Welding current leaves a turning table through four carbon brushes. Design the holder for one of them.

It stands on a live copper plate, 6 mm thick, with a 13.5 mm hole that can be reached from the back; heights count from the plate's front. The brush is round, 32 by 45 mm, and runs on a copper ring at a height of 127. Behind it works a spring, 26 across and 40 long in place. The brush wears by 12 mm.

Its braid, 8 mm thick, leaves the brush's side 8 mm from the back and ends in an M8 lug, 17 wide. All current, 200 A at 35 % duty, goes through the braid; it must reach the plate through the holder. Neighbouring holders stand 50 mm away, centre to centre. Dusty air. We use 240 a year.

The holder both guides the brush and conducts, so it is brass, C360, which turns freely and carries 200 A with ease in this size.

From a 42 mm bar comes a body 120 mm long, 8 mm clear of its neighbour. The 32.2 mm bore gives the brush 0.2 mm of play and leaves walls of 4.9 mm. Its floor is at 42 mm: floor, spring and brush add up to 42 + 40 + 45 = 127, the ring's height. The brush then stands 7 mm out.

A 10 mm slot along the whole side lets the braid follow the brush as it wears. It leads down to a flat, 36 mm high, with an M8 thread for the lug. The solid foot under the bore gives that thread its depth and passes the current on.

A turned M12 stud, 20 mm long, goes through the plate. Its nut presses the foot on the copper.

CAD program (CadQuery, mm):

```python
"""Brush holder. Slot and flat face +Y."""

from math import radians, tan
import cadquery as cq

FACE_W = 208                                    # to the turning table's front, from the axis about which the machine tilts it; DECK_W counts from there too
DECK_W = 46
RETURN_T = 10
BRUSH_D = 32
BRUSH_L = 45
BRUSH_PLAY = 0.2
HOLDER_D = 42
HOLDER_L = 120
HOLDER_STUD_L = 20
PIGTAIL_SLOT_W = 10
HOLDER_FLAT = 13
HOLDER_FLAT_H = 36
PIGTAIL_SCREW_Z = 12
PIGTAIL_THREAD = 12
SPRING_L = 40
INSULATOR_T = 20
LINK_T = 6
TABLE_T = 48
REGISTER_DEPTH = 3
PITCH = {4: 0.7, 5: 0.8, 6: 1, 8: 1.25, 10: 1.5, 12: 1.75, 16: 2}


def core_depth(size, depth):
    """How deep the tap drill goes for a blind thread."""
    return depth + 3 * PITCH[size]


BACK_W = FACE_W - TABLE_T
RETURN_W = BACK_W + REGISTER_DEPTH
LINK_W = DECK_W - INSULATOR_T - LINK_T


def blind_thread(size, depth):
    """The cutter for a blind thread with its drill point, down from the origin."""
    r, core = (size - PITCH[size]) / 2, core_depth(size, depth)
    return revolved([(0, 0), (size / 2, 0), (size / 2, -depth), (r, -depth),
                     (r, -core), (0, -core - r / tan(radians(59)))])


def revolved(profile):
    """A solid about Z from (radius, z) points."""
    return cq.Workplane("XZ").polyline(profile).close().revolve(360, (0, 0), (0, 1))


HOLDER_FLOOR = RETURN_W - RETURN_T - BRUSH_L - SPRING_L - LINK_W - LINK_T

r, bore = HOLDER_D / 2, (BRUSH_D + BRUSH_PLAY) / 2
flat = cq.Workplane("XY", origin=(0, HOLDER_FLAT, 0))
holder = (
    revolved([(0, -HOLDER_STUD_L), (4.8, -HOLDER_STUD_L), (6, 1.2 - HOLDER_STUD_L), (6, 0), (r, 0), (r, HOLDER_L - 0.5), (r - 0.5, HOLDER_L),
              (bore + 1, HOLDER_L), (bore, HOLDER_L - 1), (bore, HOLDER_FLOOR), (0, HOLDER_FLOOR)])
    .cut(flat.box(HOLDER_D, r, HOLDER_FLAT_H, centered=(True, False, False)))
    .cut(flat.box(PIGTAIL_SLOT_W, r, HOLDER_L, centered=(True, False, False)))
    .cut(blind_thread(8, PIGTAIL_THREAD)
         .rotate((0, 0, 0), (1, 0, 0), -90)
         .translate((0, HOLDER_FLAT, PIGTAIL_SCREW_Z)))
)

result = holder
```
